Close the gas end of a damper reservoir and give us a way to charge it with nitrogen through a needle. Zero is the part's outer face.

The tube has a lip at its outer end, 42 in bore and 3 thick, and beyond it a 44 mm bore. The part is put in from inside, and gas presses it on the lip. It must not stand out past the end face. It seals with an O-ring 40 x 2.5.

For charging, use these bought pieces: a self-sealing rubber pellet 10 x 5, a hollow screw M10 x 1 x 5 to trap it, a 3 mm ball, and a set screw M4 x 4 as the outer closure.

If the gas is lost, a piston lands on the inner face. Its rim is 43.75 outside, with a hollow 36 across and 10 deep in the middle. Pressure peaks at 75 bar. Outside there is road salt; 1,200 a year.

Two seals in a row guard the gas: the pellet, which closes behind the needle, and a ball pressed onto the needle's hole from outside.

The cap is turned from 6061 and anodised black. A 41.8 mm boss, 2.7 long, sits in the lip and ends 0.3 inside the tube's face. Behind it the flange is 43.9 across. The O-ring groove is 3.3 wide with 1.75 of metal on each side, which brings the flange to 9.5 from the cap's outer face. Bending under 75 bar is then 1.24 × 7.5 × (21.5/9.5)² = 48 MPa, and about twice that at the central hole.

The pellet sits in a 9 mm pocket, so it is squeezed, and the hollow screw traps it from the gas side. Both need depth, so a 16 mm boss rises 9 mm from the inner face. It fits the landing piston's hollow with 1 mm to spare.

From outside, an M4 hole ends in the drill's cone. A 2 mm passage opens into the cone, and the ball sits on the passage's edge.

CAD program (CadQuery, mm):

```python
"""Gas cap. z = 0 is its outer face, 0.3 inside the tube's end face, and z points into the tube. Charged by a needle through the rubber pellet, which a hollow screw traps from inside; the set screw then presses a ball on the needle's hole."""

import math
import cadquery as cq

EDGE = 0.5  # broken edge
SLIP = 0.1  # play of a slip fit
BORE = 44
PLUG_D = BORE - SLIP
GLAND_D = 40
GLAND_W = 3.3
CAN_LIP = 42
CAN_LIP_H = 3
CAP_H, CAP_SUNK, CAP_SCREW = 9.5, 0.3, 4
GAS_SEAT = 6.5
GAS_HOLE = 2
GAS_THREAD_L = 5.4
PELLET_D, PELLET_H, PELLET_AT, PELLET_SCREW, PELLET_SCREW_L, VALVE_BOSS = 9, 5, 8.5, 10, 5, 16
VALVE_L = PELLET_AT + PELLET_H + PELLET_SCREW_L
M4_PITCH = 0.7


def ring(bore, d, z, h):
    return cq.Workplane("XY", origin=(0, 0, z)).circle(d / 2).circle(bore / 2).extrude(h)


def drill(d, depth):
    """A drill up from the origin, with a 118 degree point."""
    tip = depth + d / 2 / math.tan(math.radians(59))
    return (
        cq.Workplane("XZ")
        .polyline([(0, 0), (d / 2, 0), (d / 2, depth), (0, tip)])
        .close()
        .revolve(360, (0, 0, 0), (0, 1, 0))
    )


boss, step, tapped = CAN_LIP - 2 * SLIP, CAN_LIP_H - CAP_SUNK, VALVE_L - PELLET_SCREW_L - 1.5

lip = cq.Workplane("XY").circle(boss / 2).extrude(step).edges("<Z").chamfer(0.3)
plug = (
    cq.Workplane("XY", origin=(0, 0, step))
    .circle(PLUG_D / 2)
    .extrude(CAP_H - step)
    .edges("<Z")
    .chamfer(0.3)
    .edges(">Z")
    .chamfer(EDGE)
)
valve = (
    cq.Workplane("XY", origin=(0, 0, CAP_H))
    .circle(VALVE_BOSS / 2)
    .extrude(VALVE_L - CAP_H)
    .edges(">Z")
    .chamfer(EDGE)
)

cap = (
    lip.union(plug)
    .union(valve)
    .cut(ring(GLAND_D, BORE, (step + CAP_H - GLAND_W) / 2, GLAND_W))
    .faces(">Z")
    .workplane(origin=(0, 0, 0))
    .cboreHole(PELLET_D, PELLET_SCREW, VALVE_L - tapped, VALVE_L - PELLET_AT)
    .faces("<Z")
    .workplane(origin=(0, 0, 0))
    .hole(GAS_HOLE)
    .cut(drill(CAP_SCREW - M4_PITCH, GAS_SEAT))
    .faces("<Z")
    .workplane(origin=(0, 0, 0))
    .hole(CAP_SCREW, GAS_THREAD_L)
)

result = cap
```
